This shaft turns a pulley's rotation into the 2 mm circle on which a shaker carries its tubes, at 250 to 1,400 rpm. Heights are in mm from the underside of its main bearings.
- Main bearings: bore 8, from 0 to 12, inner rings 11.5 across. A fixed lip with a 14 mm hole ends at 12.7.
- Pulley: bore 8, from -12.5 to 0; set screw at -7.3, opposite the crank's throw.
- Counterweight: bore 13, from 13.7 to 21.6, fitted from above; set screw at 17.7, on the side of the throw.
- Platform bearing: bore 8, from 25 to 30, inner ring 10.6 across. A spring pulls it upward with 45 N.
- All inner rings must be clamped endwise.
- Pulls at top speed: platform 22 N at 27.5 and a lower weight 46 N at -7.3, both along the throw; counterweight 67 N at 17.7, against it.
- Yearly need: 2,000.

A 2 mm circle needs a pin 1 mm off the shaft's axis. Shaft and pin are turned from one bar of C45 on two centres, so no joint can shift the throw.

Journal and pin are 7.99 mm, to slide into 8 mm bores. Their shoulders are 10.4 mm, so they touch the inner rings only. The body is 12.98 mm for the counterweight. The pin's shoulder reaches 5.2 + 1 = 6.2 mm from the main axis, inside the body's 6.49 mm, so the counterweight passes down over it.

Two flats, 0.5 mm deep, take the set screws. They fix the angle of pulley and counterweight and pass on the torque. Each end stops 0.5 mm short of the part it carries and has an M4 thread, so an end screw clamps the rings and not the shaft.

The counterweight alone bends the journal by 67 x (17.7 - 9) = 583 N mm. Over π x 8³ / 32 = 50 mm³ that is 12 MPa, so strength does not decide the diameter.

The model, in OpenSCAD:

```openscad
// Drive eccentric. The underside of its main bearings lies at z = 27 (CHASSIS_Z).

$fn = 96;

THROW = 1;  // a 2 mm orbit
BORE = 8;
BEARING_W = 5;
SHOULDER_D = 10.4;
MAIN_W = 6;
JOURNAL_D = BORE - 0.01;
FLOAT_DEPTH = 5.5;
WAVE_H = 1.5;
CHASSIS_Z = 27;
CHASSIS_T = 12.7;
CHASSIS_TOP = CHASSIS_Z + CHASSIS_T;
PLATFORM_Z = 56;
BODY_D = 13;
BODY_FOOT = 40;
BODY_TOP = 48.7;
FLAT = 0.5;
FLAT_W = 4;
PULLEY_Z = 6.5;
PULLEY_W = 10;
WEIGHT_Z = CHASSIS_TOP + 1;
WEIGHT_T = 7.94;
LOWER_Z = PULLEY_Z + PULLEY_W;
LOWER_T = 6.35;
SET_Z = LOWER_Z + LOWER_T / 2;
TRACK_TOP = 14.5;
END_GAP = 0.5;
BODY_PLAY = 0.02;
DRIVE_PIN_FOOT = PLATFORM_Z - FLOAT_DEPTH + WAVE_H;
DRIVE_LEVELS = [TRACK_TOP + END_GAP, CHASSIS_Z + 2 * MAIN_W, DRIVE_PIN_FOOT, DRIVE_PIN_FOOT + BEARING_W - END_GAP];
DRIVE_FLATS = [[-1, BORE, SET_Z], [1, BODY_D, WEIGHT_Z + WEIGHT_T / 2]];  // side, diameter, height
M4_PITCH = 0.7;
M4_HOLE = [M4_PITCH, 8.5, 10.5];  // pitch, thread depth, drilled depth
eps = 0.01;

// A round piece from its (radius, z) outline.
module turned(outline) {
    rotate_extrude() polygon(outline);
}

// The room of a blind hole that runs down from z = 0.
module tapped(d, pitch, thread, drilled) {
    core = (d - pitch) / 2;
    turned([[0, eps], [d / 2, eps], [d / 2, -thread], [core, -thread], [core, -drilled], [0, -drilled - core * tan(31)]]);
}

module eccentric(foot, journal_top, pin_foot, top) {
    r = JOURNAL_D / 2;
    shoulder = SHOULDER_D / 2;
    body = (BODY_D - BODY_PLAY) / 2;
    difference() {
        union() {
            turned([[0, foot], [r - 0.3, foot], [r, foot + 0.3], [r, journal_top], [shoulder, journal_top], [shoulder, BODY_FOOT],
                    [body, BODY_FOOT], [body, BODY_TOP], [0, BODY_TOP]]);
            translate([THROW, 0, 0])
                turned([[0, BODY_TOP - eps], [shoulder, BODY_TOP - eps], [shoulder, pin_foot], [r, pin_foot],
                        [r, top - 0.3], [r - 0.3, top], [0, top]]);
        }
        translate([THROW, 0, top])
            tapped(4, M4_HOLE[0], M4_HOLE[1], M4_HOLE[2]);
        translate([0, 0, foot]) rotate([180, 0, 0])
            tapped(4, M4_HOLE[0], M4_HOLE[1], M4_HOLE[2]);
    }
}

difference() {
    eccentric(DRIVE_LEVELS[0], DRIVE_LEVELS[1], DRIVE_LEVELS[2], DRIVE_LEVELS[3]);
    for (f = DRIVE_FLATS)
        translate([f[0] * f[1] / 2, 0, f[2]])
            cube([2 * FLAT, BODY_D, FLAT_W], center = true);
}
```
